The last gear of a conveyor gearmotor needs designing. It turns the output shaft at up to 300 rpm with 3.6 N m, 4.5 at starting, in both directions, for 5,000 hours in grease.

Take the wheel's rear face as zero. Its pinion has 16 spur teeth of module 1, pressure angle 20 degrees and profile shift +0.3. It reaches from -0.5 to 14.5, with its axis 28 mm away. The ratio is 2.5.

The shaft's seat is 16.03 mm across and runs from 0 to 12, where a collar of 24 mm begins. A 5 x 5 x 10 key lies 3 mm deep in the shaft, centred at 6. Another rotating part ends at -0.5, and a bearing starts at 15. Yearly need: 12,000.

The ratio and the 28 mm centre distance call for 40 teeth, with a profile shift of -0.3 to balance the pinion's. I make the teeth 14 mm wide, so the pinion overlaps them by 0.5 mm at each end and small end play costs no contact.

Contact stress is 475 x √(180 / (14 x 16) x 1.4), about 500 MPa. Soft steel would have little reserve over 5,000 hours, so the wheel is 16MnCr5: turned, broached, hobbed and case-hardened, with the bore ground afterwards.

The full width doesn't fit behind the shaft's collar. A recess 25 mm across and 2 mm deep lets the collar in and leaves a 12 mm hub on the seat. About 6 mm of metal remains between recess and tooth roots. The 16 mm bore grips by 0.03 mm, and the keyway reaches 2.3 mm into the hub, 0.3 mm clear of the key's top.

The part in FreeCAD (millimetres):

```python
"""Output wheel."""

import math

import FreeCAD as App
import Part
from FreeCAD import Vector

LEAD_IN = 0.5
OUTPUT_KEY = (5, 10, 3, 2.3)
OUTPUT_WHEEL = (1, 40, -0.3, 0)
PRESSURE_ANGLE = 20
BACKLASH = 0.08  # of the module, off each gear's teeth
SECOND_BACK, SECOND_WIDTH, SECOND_BORE = -26, 14, 16
TOOTH_CHAMFER = 0.4


def pitch_d(gear):
    module, teeth, _, helix = gear
    return module * teeth / math.cos(math.radians(helix))


def tip_d(gear):
    return pitch_d(gear) + 2 * gear[0] * (1 + gear[2])


def polar(radius, angle):
    return radius * math.cos(math.radians(angle)), radius * math.sin(math.radians(angle))


FRONT_BEARINGS = -11  # where the bearing starts; like SECOND_BACK, counted from the gearmotor's mounting face, 26 ahead of the wheel's rear face
OUTPUT_COLLAR_T = 3
WHEEL_SINK_D = 25
HUB_FRONT = FRONT_BEARINGS - OUTPUT_COLLAR_T


def slope(length, degrees):
    return length * math.tan(math.radians(degrees))


def half_section(points):
    """Half the section of a round piece, from (diameter, z) corners."""
    corners = [Vector(d / 2, 0, z) for d, z in points]
    return Part.Face(Part.makePolygon(corners + corners[:1]))


def tooth_gaps(gear, start, end):
    """The involute gaps of a straight-toothed gear between two stations; midway a tooth points along x."""
    module, teeth, shift, _ = gear
    radius = pitch_d(gear) / 2
    pressure = math.radians(PRESSURE_ANGLE)
    base, root = radius * math.cos(pressure), radius - module * (1.25 - shift)
    involute = lambda angle: math.tan(angle) - angle
    half_tooth = (math.pi / 2 + 2 * slope(shift, PRESSURE_ANGLE) - BACKLASH) / teeth + involute(pressure)
    low, high = max(base + 0.01, root + 0.3 * module), tip_d(gear) / 2 + 0.1 * module
    radii = [low + (high - low) * (k / 5) ** 1.5 for k in range(6)]
    flank = [polar(r, 180 / teeth - math.degrees(half_tooth - involute(math.acos(base / r)))) for r in radii]
    other = [Vector(x, -y, start) for x, y in flank]
    flank = [Vector(x, y, start) for x, y in flank]
    flank_curve, other_curve = Part.BSplineCurve(), Part.BSplineCurve()
    flank_curve.interpolate(flank)
    other_curve.interpolate(other)
    outside = Vector(high + module, 0, start)
    gap = Part.Face(Part.Wire([
        other_curve.toShape(),
        Part.LineSegment(other[-1], outside).toShape(),
        Part.LineSegment(outside, flank[-1]).toShape(),
        flank_curve.toShape(),
        Part.Arc(flank[0], Vector(root, 0, start), other[0]).toShape(),
    ]))
    one = gap.extrude(Vector(0, 0, end - start))
    return [one.rotated(Vector(0, 0, 0), Vector(0, 0, 1), (k + 0.5) * 360 / teeth) for k in range(teeth)]


def rim(gear, start, end):
    d = tip_d(gear)
    return [(d - 2 * TOOTH_CHAMFER, start), (d, start + TOOTH_CHAMFER), (d, end - TOOTH_CHAMFER), (d - 2 * TOOTH_CHAMFER, end)]


WHEEL_HUB = HUB_FRONT - SECOND_BACK
OUTPUT_WHEEL_INSIDE = [(SECOND_BORE + 1, 0), (SECOND_BORE, LEAD_IN), (SECOND_BORE, WHEEL_HUB - LEAD_IN), (SECOND_BORE + 1, WHEEL_HUB),
                       (WHEEL_SINK_D, WHEEL_HUB), (WHEEL_SINK_D, SECOND_WIDTH)]
gear = OUTPUT_WHEEL
width = SECOND_WIDTH
inside = OUTPUT_WHEEL_INSIDE
bore = SECOND_BORE
key = OUTPUT_KEY

wheel = half_section([*rim(gear, 0, width), *reversed(inside)]).revolve(Vector(0, 0, 0), Vector(0, 0, 1), 360)
# half a tooth round, so that the seam falls in a tooth gap and in the keyway
wheel = wheel.rotated(Vector(0, 0, 0), Vector(0, 0, 1), 180 / gear[1])
keyway = Part.makeBox(bore / 2 + key[3], key[0], width, Vector(0, -key[0] / 2, 0))
wheel = wheel.cut(keyway)
wheel = wheel.cut(tooth_gaps(gear, 0, width))

result = wheel
Part.show(result)
```
